- Sets the paint flow of a spray gun by limiting how far the needle can move back, from 0 to 4 mm. It also backs the needle's return spring.
- Datum: rear face of the body, on the needle's axis; distances run back from it.
- Body: female thread M10 x 1, 15.5 mm deep.
- Needle: 3.8 mm tail, its end level with the datum when shut.
- Spring round the tail: 6.5 mm outside, 50 mm free, about 1.1 N/mm. Its front end is 33.6 mm ahead of the datum. It must push with about 13 N at the full-flow setting.
- Worst load: 269 N from the needle's tail when the trigger is squeezed hard.
- Turned by finger and thumb, must not creep, and comes off by hand for cleaning.
- 50,000 a year.

One floor can do both jobs: stop the needle and back the spring. At full flow it must stand 4 mm behind the datum. The spring is then 37.6 mm long, compressed by 12.4 mm, and pushes with about 13 N. That steady push loads the thread and keeps the setting from creeping.

The knob is turned from brass bar and nickel plated. A pocket 6.8 mm across and 14 mm deep guides the 6.5 mm spring. With a 1 mm pitch, four turns take the needle from full stroke to none. At the full setting some 9 mm of thread is still engaged, plenty for 269 N.

The pocket leaves about 1 mm of wall under the thread. I therefore put the thread's 8.5 mm relief behind the pocket's floor, where the knob is solid.

The head is 15.5 mm across and 6.5 mm long, with 48 knurled grooves for wet fingers. It stands 15.5 mm behind the body at full flow and 11.5 mm when shut.

CAD program (CadQuery, mm):

```python
"""Fluid knob. z runs back from its front end, which lies 10 mm ahead of the datum at full flow.

NEEDLE_TAIL and KNOB_X are counted from a point on the needle's axis 77.5 mm ahead of the datum.
"""

import cadquery as cq

M10 = (10, 1)  # diameter, pitch
RELIEF = 2
NEEDLE_TAIL = 77.5
NEEDLE_STROKE = 4
KNOB_X, KNURL_TEETH, KNURL_DEPTH = 67.5, 48, 0.25


def rod(d, start, end, edge=0.3):
    """Profile of a chamfered cylinder."""
    return [(d - 2 * edge, start), (d, start + edge), (d, end - edge), (d - 2 * edge, end)]


def stud(thread, shoulder, relief=RELIEF):
    """Profile of a male thread with its relief and chamfer, from its tip at z = 0 up to the shoulder."""
    d, pitch = thread
    neck, edge = d - 1.5 * pitch, 0.7 * pitch
    start = shoulder - max(relief, 1.5 * pitch)
    return [(d - 2 * edge, 0), (d, edge), (d, start), (neck, start), (neck, shoulder)]


KNOB_HEAD = (15.5, 25.5, 32)  # diameter, from, to
KNOB = stud(M10, 16) + [(9.3, 16), (9.3, KNOB_HEAD[1]), *rod(*KNOB_HEAD, 0.5)]
KNOB_POCKET = NEEDLE_TAIL + NEEDLE_STROKE - KNOB_X  # its floor stops the needle
KNOB_BORE = 6.8

outside = (
    cq.Workplane("XZ")
    .polyline([(0, 0)] + [(d / 2, z) for d, z in KNOB] + [(0, KNOB_HEAD[2])])
    .close()
    .revolve(360, (0, 0, 0), (0, 1, 0))
)
inside = cq.Workplane("XY").circle(KNOB_BORE / 2).extrude(KNOB_POCKET)
knurl = (
    cq.Workplane("XY")
    .workplane(offset=KNOB_HEAD[1])
    .polarArray(KNOB_HEAD[0] / 2, 0, 360, KNURL_TEETH)
    .polygon(4, 2 * KNURL_DEPTH)
    .extrude(KNOB_HEAD[2] - KNOB_HEAD[1])
)

result = outside.cut(inside).cut(knurl)
```
